Each of three heated lids on a bench PCR cycler tilts on a post behind its sample block.
- Coordinates (y rearward, z up, mm) start at the hinge axis, mid-width. The mounting plate, which may be drilled, lies at z -30.
- Two 6 mm shoulder screws with 9.5 mm of M5 thread carry the lid. Their shoulders seat 13.7 mm from the middle; springs pull one with an estimated 910 N.
- At 56 degrees open, the lid's flat rear face rests between (22.4, -1.1) and (29.1, 3.3). Users may push it back with 25 N at z 178.
- Its rear edge sweeps radii of 14.3 to 16.7 mm, down to z -5.5.
- The lid must meet hooks at y -120.
- Heater wires pass down the middle in 8 mm bushes.
- The deck opening is 34.2 mm wide, from y -10.6 to 30.6.
- Wiped with 70% ethanol; 7,500 a year.

One side profile serves the whole width, so a 6061 bar is extruded to it, sawn into 33 mm lengths, drilled and powder coated. That width leaves 0.6 mm to the deck on each side.

The round head, 10 mm in radius, stays inside the lid's sweep. Behind it a hollow down to z -14 takes the lid's rear edge. Then a heel rises to meet the open lid on an 8 mm land. At the land's lower edge, 18 mm of lever, it carries 25 x 178 / 18 = 247 N.

The foot reaches 30 mm behind two M4 screws, which share 25 x 208 / 30 = 173 N. Two 4 mm dowels 24 mm apart aim the lid: 0.02 mm of play in the plate moves it 0.02 x 144 / 24 = 0.12 mm at the hooks.

Pockets 2.8 mm deep seat the screws' shoulders, so the springs set the hinge force and not the tightening torque. The screws end 0.2 mm short of the 8 mm wire bore.

The model, in FreeCAD:

```python
"""Hinge post."""

from math import radians, tan

import FreeCAD as App
import Part
from FreeCAD import Vector

PLATE_T = 3.04
SINK_Z = 189
PLATE_Z = SINK_Z + PLATE_T
LID_Z = 212
LID_REAR = 133
LID_OPEN = 56
HINGE = (120, 10)
POST_HALF = 16.5
POST_R = 10
HEEL_LAND, HEEL_BACK, SHOULDER_SEAT = (28, 36), 30, 2.8  # the open lid leans on the post's heel
PRESS = 0.03
POST_SCREWS = [(-10.5, 0), (10.5, 0)]
WIRE_BORE = 8
POST_PINS = [(-12, 24), (12, 24)]
POST_PIN = 4
POST_PIN_DEPTH = 8
RAIL_Z = 47.5


def slope(degrees):
    return tan(radians(degrees))


def pegs(places, z0, z1, d):
    """Holes of diameter d from z0 up to z1."""
    return [Part.makeCylinder(d / 2, z1 - z0, Vector(x, y, z0)) for x, y in places]


def cross_pegs(places, x0, x1, d):
    """Holes along x at (y, z) places, on both sides."""
    return [Part.makeCylinder(d / 2, x1 - x0, Vector(s * x0, y, z), Vector(s, 0, 0)) for y, z in places for s in (-1, 1)]


def lid_level(z):
    """The y of the shut lid's rear, from the block's middle, at height z above the lid's underside; it is furthest back at RAIL_Z."""
    draft = abs(z - RAIL_Z) * slope(0.8)
    return LID_REAR + 0.7 - draft


foot = PLATE_Z - LID_Z - HINGE[1]
opening = App.Rotation(Vector(1, 0, 0), -LID_OPEN)
low, high = (opening.multVec(Vector(0, lid_level(z) - HINGE[0], z - HINGE[1])) for z in HEEL_LAND)

# side profile, drawn on the post's -x end
points = [
    (POST_R, 0),
    (POST_R, -POST_R - 4),
    (low.y - 6, -POST_R - 4),
    (low.y, low.z),
    (high.y, high.z),
    (HEEL_BACK, high.z - 1.5),
    (HEEL_BACK, foot),
    (-POST_R, foot),
    (-POST_R, 0),
]
points = [Vector(-POST_HALF, y, z) for y, z in points]
barrel = Part.Arc(points[-1], Vector(-POST_HALF, 0, POST_R), points[0]).toShape()
profile = Part.Wire([barrel] + Part.makePolygon(points).Edges)
post = Part.Face(profile).extrude(Vector(2 * POST_HALF, 0, 0))

# the wire bore runs out past the top of the barrel
post = post.cut(pegs([(0, 0)], foot, POST_R + 1, WIRE_BORE) + pegs(POST_SCREWS, foot, foot + 12, 4) + cross_pegs([(0, 0)], 0, POST_HALF, 5))
post = post.cut(cross_pegs([(0, 0)], POST_HALF - SHOULDER_SEAT, POST_HALF, 6))  # seats of the screws' shoulders
post = post.cut(pegs(POST_PINS, foot, foot + POST_PIN_DEPTH + 1.7, POST_PIN - PRESS))

result = post.removeSplitter()
Part.show(result)
```
